An M8 nut clamps a plastic mower wheel onto its shaft with about 1 kN. The shaft is 10 mm across with two flats 8 mm apart. Where the flats end, only two slivers of shoulder remain, about 8 mm² together, and the hub would sink into them. Design the piece that goes between.

Datum is the hub's inner end face, on the shaft's axis. That face is 16.4 mm across, with an 11 mm mouth to its bore. A moulding pin, 3.6 mm across and centred 11.5 mm from the axis, ends flush with it and must stay unclamped. The position of the shoulder will follow the thickness you choose, up to 2 mm.

It sits in wet grass clippings for years. 60,000 a year.

1 kN on 8 mm² is 125 MPa. Steel carries that, and the plastic hub can't. Spread over the hub's whole end face, 116 mm², it falls to under 9 MPa.

Wet clippings call for stainless, so the piece is stamped from 1.52 mm strip of quarter-hard 304 and deburred. The outline and the hole are blanked at one stroke.

The temper matters, because the washer overhangs the slivers along the flats. On either side of the line through the middles of both slivers, the hub pushes with 500 N, centred 4.4 mm from that line, and the slivers bear at about 1.1 mm. That makes 500 N x 3.3 mm = 1650 Nmm. The section on that line is 2 x 4.95 mm wide and 1.52 mm thick, with a modulus of 3.8 mm³, so it sees about 430 MPa. Soft 304 yields at little over 200 MPa and would bend away from the hub; quarter-hard holds to about 500 MPa.

The outside is 18 mm, which covers the 16.4 mm hub completely and stops 0.7 mm short of the moulding pin. The hole follows the shaft, 10.1 mm round with flats 8.1 mm apart. It therefore slides over the flats and can't pass the shoulder, and the flats keep it from turning against the hub.

CAD program (CadQuery, mm):

```python
"""Drive washer. It sits on the shaft's flats against their end, and gives the wheel's hub a full face to be clamped on."""

import math
import cadquery as cq

SHAFT_D = 10
SHAFT_FLATS = 8
DRIVE_WASHER_D = 18
DRIVE_WASHER_T = 1.52


def flatted(workplane, d, flats):
    """A round d across, with two flats that face y."""
    x, y = math.sqrt(d**2 - flats**2) / 2, flats / 2
    return (
        workplane.moveTo(-x, -y)
        .lineTo(x, -y)
        .threePointArc((d / 2, 0), (x, y))
        .lineTo(-x, y)
        .threePointArc((-d / 2, 0), (-x, -y))
        .close()
    )


DRIVE_WASHER_HOLE = (SHAFT_D + 0.1, SHAFT_FLATS + 0.1)

washer = flatted(cq.Workplane("XY").circle(DRIVE_WASHER_D / 2), *DRIVE_WASHER_HOLE).extrude(DRIVE_WASHER_T)

result = washer
```
